- Holds a small calibration block at a fixed height, where a camera checks the position of a needle tip.
- Stands on a 10 mm deck plate, screwed from below through two holes 25 mm apart.
- The block is 48 x 68 mm and 12 high. Its underside is 198 mm above the deck, and it has two M4 screws 25 mm apart along its length, which reach 8 mm below it.
- Nothing may stick out past the block.
- A stalled carriage can push the block sideways with 113 N. The stand must not stay bent, or the calibration is lost.
- Disinfectant mist. One per machine, 100 a year.

This is a post with two holes in each end, so I saw it from 40 x 20 mm aluminium flat bar. Only the length, 198 mm, and the squareness of the ends matter. Anodising keeps the disinfectant off.

The worst push is across the thin side, at the block's top edge: 113 N x 210 mm = 23,700 N mm at the foot. The section modulus is 40 x 20² / 6 = 2,670 mm³, which gives about 9 MPa. The bar springs by about 0.17 mm and comes back, so the calibration survives a crash.

Both ends have M4 threads 25 mm apart and 12 mm deep. They take the 8 mm of screw from the block and 10 mm from an M4 x 20 through the deck. With the 40 mm side along the block's length, the bar stays hidden beneath it.

CAD program (CadQuery, mm):

```python
"""Gauge stand."""

import math
import cadquery as cq

PITCH = {2: 0.4, 3: 0.5, 4: 0.7, 5: 0.8, 6: 1, 8: 1, 19: 1, 22: 1}  # ISO metric; from M8 they are fine
DECK_Z = 800
STAND_BAR = (40, 20)
STAND_HOLES = 25
GAUGE_Z = 998


def pair(pitch, middle=0):
    return middle - pitch / 2, middle + pitch / 2


def tapped(m, depth):
    """Blind threads; the tap drill goes three pitches deeper."""
    core, deep = m - PITCH[m], depth + 3 * PITCH[m]
    tip = core / 2 / math.tan(math.radians(118 / 2))
    return (
        cq.Workplane("XZ")
        .polyline([
            (0, 0),
            (m / 2, 0),
            (m / 2, depth),
            (core / 2, depth),
            (core / 2, deep),
            (0, deep + tip),
        ])
        .close()
        .revolve(360, (0, 0), (0, 1))
    )


height = GAUGE_Z - DECK_Z

bar = cq.Workplane("XY").box(*STAND_BAR, height, centered=(True, True, False))
bottom_hole = tapped(4, 12)
top_hole = bottom_hole.mirror("XY", (0, 0, height / 2))
for x in pair(STAND_HOLES):
    bar = bar.cut(bottom_hole.translate((x, 0, 0))).cut(top_hole.translate((x, 0, 0)))

result = bar
```
